The fuses and plugs of a robot lie behind an opening in the rear of its conical skirt, and this removable cover closes it. Heights are from the floor. The skirt's outside radius is 281.5 mm at 82 mm height and shrinks by 0.62 mm for each millimetre up, to 232 mm, where the column's shell stands on it. The opening is 246 mm wide and ends about 205 mm up. Four M4 rivet nuts sit in the skirt 133 mm either side of the middle, at 122 and 190 mm; their heads stand 0.5 mm proud. A charging housing 116 mm wide sticks out through the cover's lower middle, with its top at 154 mm; a rocker switch on it stands 4.4 mm higher. A soft bumper ends at 81.5 mm. Staff take the cover off for service, in dry rooms; 200 a year.

The cover has to follow a cone, lie close to it and come off with four screws. I form it from ABS to a 3 mm wall, since a slice of a cone leaves a simple tool freely and 200 a year suits forming.

Its inner face stands 0.55 mm off the skirt, which just clears the rivet nuts' 0.5 mm heads. It is 286 mm wide, so it laps the opening by 20 mm a side, and the screws sit in the middle of that lap. It runs from 84 mm, 2.5 mm above the bumper, to 229 mm, 3 mm under the column's shell.

The housing needs a notch from below, 119 mm wide, which leaves 1.5 mm at each side. In the middle it ends about 9 mm above the housing's top. With an end 5 mm lower, the notch's rounded corners would come within 0.4 mm of the housing's top edges, though the screw holes let the cover shift by 0.5 mm, and a cover drawn straight back would catch the switch by 0.4 mm. At this height 1.5 mm is left at the corners and 4.5 mm over the switch. The screw holes are 5 mm for M4, enough for the scatter of a formed and routed part. Paint matches it to the skirt.

The part in build123d (millimetres):

```python
"""Service hatch. Behind it lie the dock housing's screws, the fuses, and the plugs of the power board and the wheel driver."""

import math
from build123d import *

SHEET = 3.04
WALL = 3  # formed shells
CHASSIS_Z = 100
CHASSIS_TOP = CHASSIS_Z + SHEET
POST_L = 123
LOWER_Z = CHASSIS_TOP + POST_L
LOWER_TOP = LOWER_Z + SHEET
BAND_R = 285
BAND_TOP = 82
SKIRT_R = 281.5
SKIRT_SLOPE = 0.62
SLOT_LOW, SLOT_TOP = LOWER_TOP + WALL, 254
SKIRT_COVER_TOP = 229
HATCH_W = 286
HATCH_LOW = 84
HATCH_GAP = 0.55
HATCH_SCREW_X = 133
HATCH_SCREW_Z = (122, 190)
DOCK_W = 116
DOCK_NOTCH_R = 232  # the notch ends so high that the cover clears the housing's switch when it is drawn straight back
SIDES = (-1, 1)


def facing(point, way):
    """A place whose z points that way."""
    return Plane(tuple(point), z_dir=tuple(way)).location


def rounded_outline(points, radii):
    """A polygon with a radius at each corner; 0 leaves it sharp."""
    with BuildSketch() as outline:
        with BuildLine():
            Polyline(*points, close=True)
        make_face()
        for point, radius in zip(points, radii):
            if radius:
                fillet(outline.vertices().sort_by_distance(point)[0], radius)
    return outline.sketch


def turned(points, radii=None):
    """A body of revolution about z through (radius, z) points."""
    with BuildPart() as body:
        revolve(Plane.XZ * rounded_outline(points, radii or [0] * len(points)), axis=Axis.Z)
    return body.part


def skirt_radius(z, grow=0):
    return SKIRT_R + grow * math.hypot(1, SKIRT_SLOPE) - (z - BAND_TOP) * SKIRT_SLOPE


def skirt_body(grow, low, top, edge):
    return turned([(0, low), (skirt_radius(low, grow), low), (skirt_radius(top, grow), top), (0, top)], [0, 0, edge, 0])


def rear_notch(width, radius):
    with BuildSketch() as notch:
        Rectangle(width, BAND_R + 5, align=(Align.CENTER, Align.MIN))
        Circle(radius, mode=Mode.SUBTRACT)
        fillet(notch.vertices().sort_by(Axis.Y)[:2], 4.5)
    return notch.sketch


def dock_notch():
    return rear_notch(DOCK_W + 3, DOCK_NOTCH_R)


def hatch_screws():
    """On the skirt's outer face."""
    spots = [(s * HATCH_SCREW_X, math.sqrt(skirt_radius(z) ** 2 - HATCH_SCREW_X ** 2), z) for s in SIDES for z in HATCH_SCREW_Z]
    return [facing((x, y, z), (x, y, SKIRT_SLOPE * skirt_radius(z))) for x, y, z in spots]


with BuildPart() as hatch:
    add(skirt_body(HATCH_GAP + WALL, HATCH_LOW, SKIRT_COVER_TOP, 0))
    add(skirt_body(HATCH_GAP, BAND_TOP, SLOT_LOW, 0), mode=Mode.SUBTRACT)
    Box(HATCH_W, BAND_R + 5, SLOT_TOP, align=(Align.CENTER, Align.MIN, Align.MIN), mode=Mode.INTERSECT)
    extrude(dock_notch(), amount=SLOT_TOP, mode=Mode.SUBTRACT)
    with Locations(*hatch_screws()):
        Cylinder(5 / 2, 4 * WALL, mode=Mode.SUBTRACT)

result = hatch.part
```
